Inside a grill island, a propane cylinder needs a floor to stand on. Take the cylinder's axis as datum, x to the right, y to the back.

Three steel cross members, 40 mm wide with level tops, run front to back at x = −367, 0 and +434. They reach from y = −325 to +287, where they meet sills of the same height. Members and sills are mild steel, welded and then powder coated as one frame.

The full cylinder weighs 17 kg and stands on a foot ring 200 mm across. A half hoop of 206 mm bore round that ring, and a 40 mm square upright centred at x = 0, y = 175, will be welded to your floor.

Rain gets in, and leaked propane sinks. Both must find a way out downwards, also from inside the foot ring. We build 300 a year.

The floor is a flat plate of 1.5 mm S235, laser cut, welded to the members and coated with the frame. It needs no bends, because the foot ring crosses the middle member, which takes most of the cylinder's 167 N directly. The upright also stands over that member.

The plate is 801 × 592 mm. Its ends stop at the middle of the outer members, which leaves 20 mm of tube beside each edge for the weld. Front and back stop 10 mm short of the sills, and water and propane fall through these gaps.

The ring would hold a puddle of its own, so two 24 mm drains lie inside it, 51.5 mm either side of the axis. There they clear the middle member by 19.5 mm and open straight to the ground. Corners have a 5 mm radius.

CAD program (CadQuery, mm):

```python
"""Cylinder floor.

x runs from the island's left end, y from its front and z from the plate's underside.
The cylinder's axis, the brief's datum, stands at x = 578, y = 400.
"""

import cadquery as cq

LENGTH = 2134
DEPTH = 762  # 30 in
PLATE = 1.5
SLAB = 12
STAND_OFF = 18
GRILL_X, BAY_W = 578, 774
FRIDGE_X, NICHE_W = 1656, 532
BAY_L, BAY_RIGHT = GRILL_X - BAY_W / 2, GRILL_X + BAY_W / 2
NICHE_L, NICHE_R = FRIDGE_X - NICHE_W / 2, FRIDGE_X + NICHE_W / 2
RECESS = 20
BOARD_T = 15
TUBE = 40
DOOR_POST = 25
PACK = 1.6  # room beside the door frame, taken up by as many washers as it needs
FRAME_L, FRAME_R = BAY_L - PACK - DOOR_POST, BAY_RIGHT + PACK + DOOR_POST
END, FRAME_Y = SLAB + STAND_OFF, RECESS + BOARD_T
CROSS_Y = FRAME_Y + TUBE
CROSS_L = DEPTH - 2 * CROSS_Y
FRONT_POSTS = [END + TUBE / 2, FRAME_L - TUBE / 2, FRAME_R + TUBE / 2, NICHE_L - TUBE / 2, NICHE_R + TUBE / 2, LENGTH - END - TUBE / 2]
LOW_CROSS = [FRONT_POSTS[0], BAY_L + TUBE / 2, GRILL_X, FRONT_POSTS[2], NICHE_L + 30, NICHE_R - 30, FRONT_POSTS[5]]
CYLINDER_Y = 400
HOOP_D = 206

floor = (
    cq.Workplane("XY", origin=((LOW_CROSS[1] + LOW_CROSS[3]) / 2, DEPTH / 2, 0))
    .rect(LOW_CROSS[3] - LOW_CROSS[1], CROSS_L - 20)
    .extrude(PLATE)
    .edges("|Z")
    .fillet(5)
    .faces(">Z")
    .workplane(origin=(GRILL_X, CYLINDER_Y, 0))
    .pushPoints([(-HOOP_D / 4, 0), (HOOP_D / 4, 0)])
    .hole(24)  # drains
)

result = floor
```
